- Job: the central upright inside a welded pedestal, holding up two sloping roof plates that each carry an actuator leg.
- Coordinates: y inward from the back face of the front wall, z up from the floor.
- Floor plate: top at z = 25.
- Front wall: back face at y = 0, top at z = 122.
- Front sloping plate: inner face from (−9.7, 122) to (38.4, 205.4).
- Rear sloping plate: inner face on the line from (174.5, 25) to (218.6, 101.4). It starts at (178, 31), as the plate's square lower edge stands on its outer corner.
- Roof plates: they fall 23° to either side, and their undersides meet the rib's top edge along the line from (38.4, 205.4) to (218.6, 101.4).
- Load: half of each leg's thrust. That is 45 kN in work, and 95 kN at worst, when one leg strikes its end stop with 145 kN while the other pushes with 45 kN.
- Outdoors; rain can get into the pedestal and drains through the floor.
- Quantity: 36 a year.

Every edge of this plate meets a neighbour, so the outline is a six-sided polygon that follows them, and the real choice is thickness. I take 12 mm S355, laser cut.

Below the roof plates, the shortest level section is at the foot, 174.5 mm long. With 95 kN on 174.5 × 12 mm, the stress is about 45 MPa, a small part of what S355 stands.

The top edge is cut square, not to a ridge. Its two corners, 6 mm either side of the middle, meet the undersides of the roofs, so no bevel has to be machined. At the front, the outline reaches 9.7 mm over the front wall, to follow the sloping plate down to its foot.

There are no holes: the rib divides the pedestal into two rooms, and each is drained through the floor.

CAD program (build123d, mm):

```python
"""Pedestal rib, drawn flat: x is the brief's y less 1670, y is the brief's z, and the thickness runs along z from 0 to 12.

A cross is the centre of a leg's lower joint. It stands 100 above its seat, a plate of 20 that is screwed onto the roof plate. The gables are the front and rear sloping plates.
"""

import math
from build123d import *

LOW_CROSS = (177, -1488, 208)  # right lower cross of the front pedestal
LOW_SPLAY, LOW_TILT = 23, 30  # the lower seats fall to each side, and their ridge falls inward


def sin(angle):
    return math.sin(math.radians(angle))


def cos(angle):
    return math.cos(math.radians(angle))


def tan(angle):
    return math.tan(math.radians(angle))


YOKE_H = 100
FLOOR_T = 25
PEDESTAL_FRONT = -1690
WALL_T, WALL_TOP, GABLE_T, SEAT_T = 20, 122, 12, 20
SEAT_FRONT, SEAT_BACK = 123, -85  # along the ridge, from the crosses
ROOF_T = 15


def ridge_plane(cross, tilt):
    """x across the pair of legs, z outward along the ridge between their seats, with its origin between the crosses."""
    return Plane((0, cross[1], cross[2]), x_dir=(1, 0, 0), z_dir=(0, -cos(tilt), sin(tilt)))


LOW_RIDGE = ridge_plane(LOW_CROSS, LOW_TILT)


def level_on(ridge, z, along):
    """How high, in a ridge plane, the level z lies."""
    return (z - ridge.origin.Z - along * ridge.z_dir.Z) / ridge.y_dir.Z


def roof(x, below=0):
    """The pedestal's seat faces, or a plane so far below them, in the lower ridge plane."""
    return (LOW_CROSS[0] - abs(x)) * tan(LOW_SPLAY) - (YOKE_H + below) / cos(LOW_SPLAY)


def side_view(up, along):
    point = LOW_RIDGE.from_local_coords((0, up, along))
    return point.Y, point.Z


GABLE_FOOT = level_on(LOW_RIDGE, WALL_TOP, SEAT_FRONT)


def wall_outline(top):
    """A wall along the ridge, from the front wall and gable to the rear gable, up to that height in the ridge plane."""
    behind = PEDESTAL_FRONT + WALL_T
    return [(behind, FLOOR_T), side_view(level_on(LOW_RIDGE, FLOOR_T, SEAT_BACK), SEAT_BACK), side_view(top, SEAT_BACK), side_view(top, SEAT_FRONT),
            side_view(GABLE_FOOT, SEAT_FRONT), (behind, WALL_TOP)]


with BuildPart() as rib:
    with BuildSketch():
        Polygon(*wall_outline(roof(GABLE_T / 2, SEAT_T + ROOF_T)), align=None)
    extrude(amount=GABLE_T)

result = rib.part
```
